- Shields the outer side of a linear guide block from spatter and knocks. It hangs from a moving carriage.
- Datum: carriage underside, midway between two 11 mm holes that are 60 apart along the travel and 10 in from the carriage's edge. The carriage is 25 thick there.
- Guide block: 98 long, its middle 10 to one side of the datum, its outer face 40 inboard. The rail seat lies 45 down.
- Fixed brackets pass 13 inboard and 20 outboard, and 117 below.
- No load but its own weight and a stray boot.
- 240 a year.

At 240 a year with no real load, this should be a saw cut and two threads. It is a piece of S235 flat bar, 100 × 20 × 110 mm.

The 20 mm thickness lets M10 screws go straight into the top edge with 5 mm of steel on each side, so no bracket or weld is needed. The threads are 20 deep and tapped in a jig.

Hanging 110 mm down, it covers the block and rail and laps 65 mm below the rail seat, with 7 mm left over the fixed brackets. It runs 3 mm clear of them on the inside and 10 mm outside. Along the travel it covers all but 9 mm of the block.

The part in CadQuery (millimetres):

```python
"""Side plate."""

import math
import cadquery as cq

PITCH = {3: 0.5, 4: 0.7, 5: 0.8, 6: 1, 8: 1.25, 10: 1.5, 12: 1.75, 16: 2}  # ISO 261, coarse
DRILL_POINT = 118
SIDE_PLATE = (100, 20, 110)
SIDE_HOLES = 30


def first_drill(d, pitch=0):
    """The drill that goes before a tap, or before a reamer."""
    return round(d - (pitch or (0.2 if d < 13 else 0.5)) + 0.01, 1)


def drill_point(d):
    return d / 2 / math.tan(math.radians(DRILL_POINT / 2))


def run_out(pitch=0):
    """How much deeper that drill goes."""
    return 3 * pitch or 0.5


def tapped(m, depth):
    pitch = PITCH[m]
    r, end = first_drill(m, pitch) / 2, depth + run_out(pitch)
    profile = [
        (0, 0),
        (m / 2, 0),
        (m / 2, -depth),
        (r, -depth),
        (r, -end),
        (0, -end - drill_point(2 * r)),
    ]
    return cq.Workplane("XZ").polyline(profile).close().revolve(360, (0, 0), (0, 1))


width, t, height = SIDE_PLATE
hole = tapped(10, 20)

result = (
    cq.Workplane("XY")
    .box(width, t, height, centered=(True, True, False))
    .translate((0, 0, -height))
    .cut(hole.translate((-SIDE_HOLES, 0, 0)))
    .cut(hole.translate((SIDE_HOLES, 0, 0)))
)
```
